Counting beads with 4 mm bores slide on this rod in a wooden abacus, and a thumb may press sideways on one with 50 N anywhere along it without leaving a bend. Heights run from the lower rail's outer face: blind holes 3.1 mm across, countersunk to 4.4 mm, have floors at 2 and 105 mm and mouths at 6.5 and 100.5 mm, and a wooden bar from 75.5 to 82 mm has a 2.9 mm through hole that must grip the rod without glue. At 13 to an abacus, 26,000 are needed a year, for rooms up to 80 % relative humidity.

The longest free span is 69 mm, between the lower rail and the bar. Treated as simply supported, 50 N in the middle gives 50 × 69 / 4 = 862 N·mm. On a 3 mm rod that is 325 MPa, so the wire must be hard-drawn: brass C260 with a yield of at least 450 MPa. Brass does not rust in damp rooms, and 3 mm is a stock size.

The same diameter is 0.1 mm tight in the bar and 0.1 mm free in the rails. A length of 102 mm leaves 0.5 mm at each hole floor, so the rod never keeps the rails from seating.

Wire is straightened, cut, chamfered and tumbled. The 0.5 mm chamfers bring the tips down to 2 mm, which start easily in the bar's tight hole and are caught by the countersinks when up to 1.2 mm off line.

The model, in CadQuery:

```python
"""Rod, along z. Its lower end is at z = 0, which is 2.5 mm above the lower rail's outer face."""

import cadquery as cq

ROD_D = 3
ROD_L, ROD_CHAMFER = 102, 0.5

rod = (
    cq.Workplane("XY")
    .circle(ROD_D / 2)
    .extrude(ROD_L)
    .edges("%CIRCLE")
    .chamfer(ROD_CHAMFER)
)

result = rod
```
